On the front of a pipetting head's cylinder block we need a plate that carries the ejector guide and the front cover. x is from the middle of the block, z up from its underside. The block is 270 wide and 85 high.

Twelve valves, 12 mm across, stick out of the block at z 16, 22 mm apart and centred; they must pass through. The block offers M4 threads at (±17, 80), (±93, 73), (±127, 73) and (±110, 7). A guide bar hangs under the plate on M4 screws at x -66, 0 and 66, 5 mm behind the plate's front face. Each screw sees about 60 N. The cover fixes in front with M3 at (±55, 59) and must lie flat. Two moving arms pass the ends at x ±138 and reach in to x ±118, 13 mm ahead of the block. 200 a year.

The guide bar needs threads in the plate's lower edge, and that rules out thin sheet. I mill it from aluminium, 10 mm thick, so the M4 edge threads sit in the middle with 3 mm of metal on each side. They are 11.5 deep, ample for 60 N.

It is as wide as the block, 270 mm, which leaves 3 mm to the moving arms at each end. It stands 106 high, 21 above the block.

The valves pass through 13 mm holes, half a millimetre clear all round, so the plate never bears on them. All eight fixing screws sink 4.5 mm into the front, because the arms pass only 3 mm ahead of the outer ones; 5.5 mm stays under each head. The lower pair sits diagonally between valve holes with 3.7 mm of web. The cover's M3 threads go straight through. Anodising protects it from splashes.

CAD program (build123d, mm):

```python
"""Carrier. Front face on y = 0."""

from build123d import *

LANES = 12
LANE_PITCH = 22
LANES_X = [(k - (LANES - 1) / 2) * LANE_PITCH for k in range(LANES)]
BLOCK_W = 270
BLOCK_Z = 294
VALVE_Z = 310
VALVE_D = 12
CARRIER_T, CARRIER_H = 10, 106
CARRIER_SCREWS = [(s * x, z) for x, z in ((17, 374), (93, 367), (127, 367), (110, 301)) for s in (-1, 1)]
GUIDE_BAR_SCREWS_X = (-66, 0, 66)
COVER_UPPER_SCREWS = [(-55, 353), (55, 353)]
PITCH = {3: 0.5, 4: 0.7, 5: 0.8, 6: 1}
TAP_DRILL = {3: 2.5, 4: 3.3, 5: 4.2, 6: 5}
CLEARANCE = {3: 3.4, 4: 4.5, 5: 5.5, 6: 6.6}
COUNTERBORE = {3: (6, 3), 4: (8, 4.5), 5: (9.5, 5.5)}
DOWN = (0, 0, -1)
FORE = (0, -1, 0)
SINK = (Align.CENTER, Align.CENTER, Align.MAX)


def facing(way, point):
    return Plane(origin=point, z_dir=way).location


def block(x, y, z, mode=Mode.ADD):
    """A box between three pairs of limits."""
    with Locations((min(x), min(y), min(z))):
        Box(abs(x[1] - x[0]), abs(y[1] - y[0]), abs(z[1] - z[0]), align=Align.MIN, mode=mode)


def both(size):
    return -size / 2, size / 2


def holes(way, points, d, depth):
    """Holes into a face that looks along way."""
    with Locations(*[facing(way, p) for p in points]):
        Cylinder(d / 2, depth, align=SINK, mode=Mode.SUBTRACT)


def tapped(way, points, m, depth):
    """Blind threads, drilled three pitches deeper."""
    holes(way, points, m, depth)
    holes(way, points, TAP_DRILL[m], depth + 3 * PITCH[m])


def counterbored(way, points, m, through):
    holes(way, points, CLEARANCE[m], through)
    holes(way, points, *COUNTERBORE[m])


t = CARRIER_T
with BuildPart() as carrier:
    block(both(BLOCK_W), (0, t), (0, CARRIER_H))
    holes(FORE, [(x, 0, VALVE_Z - BLOCK_Z) for x in LANES_X], VALVE_D + 1, t)
    counterbored(FORE, [(x, 0, z - BLOCK_Z) for x, z in CARRIER_SCREWS], 4, t)
    holes(FORE, [(x, 0, z - BLOCK_Z) for x, z in COVER_UPPER_SCREWS], 3, t)
    tapped(DOWN, [(x, t / 2, 0) for x in GUIDE_BAR_SCREWS_X], 4, 11.5)

result = carrier.part
```
